When a measuring machine's bridge overruns to the front, a hydraulic damper has to catch it, but the bridge's foot keeps that damper 75 mm away from the face that should meet it. This part fills the distance. From the top of the sole plate below, which runs on under it for 35 mm, the damper's axis lies at 11.5 mm and its cap is 18 mm across; the leg's end wall that carries the part is 24 mm high, a dust band hangs down to 29 mm, and air hoses rise on either side of the axis, 26 mm apart. The damper pushes back with about 200 N along its axis, rarely, in a dry room. One per machine makes 100 a year.

The job is to pass a push straight on, so a plain round bar will do, 75 mm long. A diameter of 20 mm covers the damper's cap by 1 mm all round. It also fits the place: 1.5 mm stays free above the sole and 2.5 mm of wall is left above it, so it can be welded on, mostly from the sides. The dust band clears it by 7.5 mm and the hoses by 3 mm on each side.

At 200 N the bar sees 200/314 = 0.6 MPa. Strength doesn't set the size, and the bar is too short and thick to buckle.

I saw it from S235, which welds to the steel wall without preheating. The sawn face is good enough for the damper's cap, and paint keeps it from rusting.

CAD program (FreeCAD, mm):

```python
"""Striker. Meets the front damper, which stands further off by the foot's nose.

Drawn upright, but lies level in the machine: z = 0 is the end welded to the leg's wall, and z points at the damper."""

import FreeCAD as App
import Part
from FreeCAD import Vector

STRIKER_D = 20
FOOT_NOSE = 75  # the foot reaches further to the front, where the ram hangs

striker = Part.makeCylinder(STRIKER_D / 2, FOOT_NOSE)

result = striker
Part.show(result)
```
